- In a hollow robot joint, this part shields the cable from the fast motor shaft and carries the joint's output angle back to an encoder. Heights start at the output flange's outer side.
- Output flange: 20 mm H7 bore, 0 to 5 mm. The part turns with it.
- Motor shaft: from 9 to 121 mm, bore 23 mm, widened to 23.2 mm up to 12.3 mm. It turns at about 3,000 rpm.
- A PTFE ring, 21.2 × 23.2 × 1.5 mm, must sit just inside the shaft's lower end to hold back grease.
- Support bearing: 20 × 27 × 4 mm, from 123 to 127 mm. Should it come loose, it must not drop onto the shaft.
- Encoder ring: 20 mm bore, 127 to 132 mm.
- A 6 mm harness inside twists a full turn each way, and needs all the room it can get.
- 1,500 a year. Only the encoder ring loads it.

The part carries almost nothing, so room for the harness decides the section. I start from drawn 6061-T6 tube, 22 mm outside and 18 mm inside, and turn only the ends. That leaves 0.5 mm all round to the motor shaft, and 1 mm of wall at the 20 mm seats.

The lower seat is 0.02 mm under on the radius, which leaves a film for adhesive in the flange. The step above it stops on the flange and sets the tube's height. The upper journal is only 0.005 mm under on the radius, because it runs in the bearing and centres the encoder ring.

The upper shoulder is at 122.4 mm. A loose bearing would drop 0.6 mm and rest there, still 1.4 mm above the shaft.

The PTFE ring floats in a groove 1.6 mm wide and 0.6 mm deep, starting at 9.8 mm. It springs outward against the shaft's bore.

The model, in build123d:

```python
"""Large cable tube. z = 0 is the joint's origin, 78 mm above the output flange's outer side."""

from math import cos, degrees, dist, radians, tan
from types import SimpleNamespace
from build123d import *

LARGE = SimpleNamespace(
    name="Large", r=60, face_z=-75, branch=76, rim_z=37, lid_top_z=90.5, lid_edge=7, panel=64, pillar_r=51,
    wall=4, cap_t=2.5, gear_r=55, ledge_z=(-24, -17), pad=44,
    flange_top_z=-65, floor_z=-78, spigot=11, relief_r=33, relief_z=-73,
    spline_r=42.5, spline_z=(-67, -57), spline_holes_r=38.5, spline_screws=16, gear_screw=4, spline_screw=25, spline_head_z=-76,
    cup_r=31.2, race_r=42, race_z=(-56, -36), roller=3.5, out_seal=(4, 4), hat_t=3,
    housing_screws=12, housing_screw=40, shield_t=4, boss_r=26, boss_z=-45, in_seal=(20, 5),
    stator_r=35, stator_z=(-26, 15), stack_z=(-20, 10), gap_r=22, carrier_r=39, carrier_top_z=26,
    bearing=(15, 21, 7, 17), tube_bearing=(10, 13.5, 4, 11),  # radii of bore and outside, width, radius of the inner ring
    front_bearing_z=-37, rotor_seat_r=16, lead=3.5, lead_slot=10,
    end_r=14, flat=13, shaft_bore_r=11.5, cam_z=(-66, -54), circlip=(13.3, 1.5, 17),  # DIN 471
    tube_r=11, tube_bore_r=9, brake_r=34, brake_t=14, brake_holes_r=29.5, brake_screw=30,
    encoder_r=22, encoder_t=3.5, ring_gauge=1, window=36, post_y=29.5, pillars=(80, 17),
    board_r=55, board_hole_r=14.5, harness=6, riser=(37, -30), plug_r=46, ribbon_r=49,
    centre_at=270, loop=0, loop_rise=0, fan=9,  # the centre harness: where it heads, how far it then turns and sinks; the cores' way from tie to plug
    notch_at=324, notch_r=36, notch=24,  # the neighbour's plug comes up through this notch in the board
    link_plug=(21.7, 20, 7.4), latch=3.1, motor_plug=(28.5, 13, 24),  # across, along, high
    peg=3, pegs=(-5.35, 5.35), peg_at=1.7,  # Molex Micro-Fit socket, from the middle of the mated pair
    motor_pins=(7.49, 3.18, 3, 2), motor_pin=1.8,  # Molex Sabre: pitches and counts
)
SMALL = SimpleNamespace(
    name="Small", r=40, face_z=-63, branch=60, rim_z=28, lid_top_z=70.5, lid_edge=5.5, panel=40, pillar_r=32,
    wall=3.5, cap_t=2, gear_r=35, ledge_z=(-20, -11), pad=None,
    flange_top_z=-54.5, floor_z=-65.5, spigot=9, relief_r=18.5, relief_z=-59.5,
    spline_r=25, spline_z=(-56, -50), spline_holes_r=22, spline_screws=8, gear_screw=3, spline_screw=16, spline_head_z=-62,
    cup_r=17.3, race_r=24.5, race_z=(-49, -34), roller=2.5, out_seal=(3, 3), hat_t=2.5,
    housing_screws=8, housing_screw=35, shield_t=4, boss_r=15.5, boss_z=-38, in_seal=(12, 4),
    stator_r=25, stator_z=(-20, 8), stack_z=(-14, 2), gap_r=15, carrier_r=27.5, carrier_top_z=17,
    bearing=(8.5, 13, 5, 10), tube_bearing=(5, 7.5, 4, 5.8),  # radii of bore and outside, width, radius of the inner ring
    front_bearing_z=-32, rotor_seat_r=9.5, lead=2, lead_slot=8,
    end_r=8, flat=7.4, shaft_bore_r=6.5, cam_z=(-55.5, -47), circlip=(7.6, 1, 10),  # DIN 471
    tube_r=6, tube_bore_r=4, brake_r=23, brake_t=11, brake_holes_r=19.5, brake_screw=25,
    encoder_r=15, encoder_t=3, ring_gauge=0.5, window=24, post_y=None, pillars=(55, 16),
    board_r=36, board_hole_r=7.5, harness=3.5, riser=(22.5, -22.5), plug_r=31, ribbon_r=31,
    centre_at=150, loop=180, loop_rise=5, fan=6,
    notch_at=320, notch_r=25.5, notch=12,
    link_plug=(11, 21.5, 7.3), latch=2.2, motor_plug=(12.7, 6, 17),  # across, along, high
    peg=1.7, pegs=(-3.75, 3.75), peg_at=0,  # Molex Nano-Fit socket, from the middle of the mated pair
    motor_pins=(3, 0, 3, 1), motor_pin=1,  # Molex Micro-Fit: pitches and counts
)
SLANT = 25  # of the seam between housing and cap
SEAM = 2
GLUE = 0.02
JOURNAL = 0.005
EDGE = 0.3
SPIGOT_WALL = 7.5
STOP_T = 3
DOWEL_ROOM = 0.5
BEARING_DROP = 0.6
GASKET_T, LIGHT_T, SQUEEZE, LIGHT_SQUEEZE = 2, 3, 0.6, 0.3  # closed-cell foam; soft silicone
BORE_RING = 1.5
BORE_RING_AT = 0.8
BORE_GROOVE = 0.6
BORE_TRACK = 0.1
CAP_DRAFT = 0.7
BRACKET_T, BRACKET_WALL, BRACKET_PILOT, BOARD_T = 5, 1.5, 5, 1.6
PAD_T, PAD_SQUEEZE = 1.5, 0.3  # gap pad under the large board's bridges
READ_GAP = 0.5
MOTOR_LEAD_AT = 102
THERMISTOR = (2, 6)  # bonded to the end turns, beside the motor's leads
CUFF_LENGTH = 4
for s in (LARGE, SMALL):
    s.end_z = s.face_z + SEAM
    s.branch_r = s.r - 0.1
    s.room_r = s.r - s.wall
    s.seat_r = s.pillar_r + (s.gear_screw + 4.6) / 2  # spot face under the pillars
    s.ledge_r = s.carrier_r + 1
    s.flange_r = s.gear_r - 1
    s.mouth_r, s.dowel_r = s.flange_r - SPIGOT_WALL, s.flange_r - SPIGOT_WALL / 2
    s.ring_t, s.tip_z = s.spigot + STOP_T, s.face_z - s.spigot
    s.dowel_z = s.tip_z - STOP_T + DOWEL_ROOM
    s.shield_z = s.race_z[1] + s.hat_t
    s.carrier_z = s.shield_z + s.shield_t
    s.rear_bearing_z = s.stator_z[1] + 1
    s.shaft_z = s.cam_z[0] - s.circlip[1] - 1.5
    s.bore_ring_z, s.track_r = s.shaft_z + BORE_RING_AT, s.shaft_bore_r + BORE_TRACK
    s.lead_r = s.stator_r - s.lead / 2 - 0.5
    s.thermistor_at = MOTOR_LEAD_AT + degrees((s.lead + THERMISTOR[0] + 0.4) / 2 / s.lead_r)
    s.brake_top_z = s.carrier_top_z + s.brake_t
    s.motor_ring_z = s.brake_top_z + s.ring_gauge
    s.shaft_top_z = s.motor_ring_z + s.encoder_t - 1.5
    s.bracket_z = s.motor_ring_z + s.encoder_t + READ_GAP
    s.bracket_top_z = s.bracket_z + BRACKET_T
    s.bracket_r, s.pilot_r, s.pilot_z = s.carrier_r - BRACKET_WALL, s.carrier_r - 2 * BRACKET_WALL, s.carrier_top_z - BRACKET_PILOT
    s.output_ring_z = s.bracket_top_z + READ_GAP
    s.tube_top_z, s.tube_seat_r = s.output_ring_z + s.encoder_t, s.tube_bearing[0]
    s.head_r, s.head_screw_r = s.encoder_r + 1, s.encoder_r + 3
    s.board_z = s.ledge_z[1] + s.pillars[0]
    s.post_z = s.board_z - PAD_T + PAD_SQUEEZE
    s.lid_z = s.board_z + BOARD_T + s.pillars[1]
    s.light_z = s.lid_z - LIGHT_T + LIGHT_SQUEEZE
    s.cap_rim_z = s.rim_z + (GASKET_T - SQUEEZE) / cos(radians(SLANT))
    s.cap_low_z = s.cap_rim_z - s.r * tan(radians(SLANT))
    s.lid_r = round(s.r - (s.light_z - s.cap_low_z) * tan(radians(CAP_DRAFT)), 1)
    s.window_r = s.pillar_r - 6.5
    s.light_r = s.window_r - 0.5
    s.bend = 3.2 * s.harness
    s.plug_y = CUFF_LENGTH + s.fan + s.link_plug[1] / 2
ARM_JOINT = SimpleNamespace(r=LARGE.branch_r, at=78, band=11, fit_r=54, screw=(4, 12), screws=16)
WRIST_JOINT = SimpleNamespace(r=40, at=65, band=9, fit_r=36, screw=(3, 10), screws=12)
BAND_RIM = 1
for s, like in ((LARGE, ARM_JOINT), (SMALL, WRIST_JOINT)):
    s.coupling = SimpleNamespace(r=like.r, band=like.band, inset=BAND_RIM + like.band / 2, fit_r=s.flange_r, screw=like.screw, screws=like.screws)


def chamfered(points):
    """A closed outline; a point with a third value is a corner chamfered by so much."""
    out = []
    for before, point, after in zip(points[-1:] + points, points, points[1:] + points):
        here = point[:2]
        if len(point) == 2:
            out.append(here)
        else:
            out += [tuple(a + (b - a) * point[2] / dist(here, other[:2]) for a, b in zip(here, other)) for other in (before, after)]
    return out


def section(points):
    """The half section (r, z) of a round piece, ready to revolve about Z."""
    return Plane.XZ * Face(Wire.make_polygon(chamfered(points)))


def bore_groove(s):
    """For the ring that keeps the gear's grease from creeping up between tube and shaft to the encoders."""
    low, high, r = s.bore_ring_z, s.bore_ring_z + BORE_RING + 0.1, s.tube_r - BORE_GROOVE
    return [(s.tube_r, low), (r, low), (r, high), (s.tube_r, high)]


def cable_tube_section(s):
    """Bonded into the output flange; its far end runs in the encoder bracket's bearing, which its shoulder keeps off the motor shaft."""
    low, high, seat, journal, neck = s.floor_z, s.tube_top_z, s.tube_seat_r - GLUE, s.tube_seat_r - JOURNAL, s.bracket_z - BEARING_DROP
    return [(s.tube_bore_r, low, EDGE), (seat, low, EDGE), (seat, s.relief_z), (s.tube_r, s.relief_z), *bore_groove(s), (s.tube_r, neck, EDGE),
            (journal, neck), (journal, high, EDGE), (s.tube_bore_r, high, EDGE)]


points = cable_tube_section(LARGE)

with BuildPart() as part:
    revolve(section(points), Axis.Z)

result = part.part
```
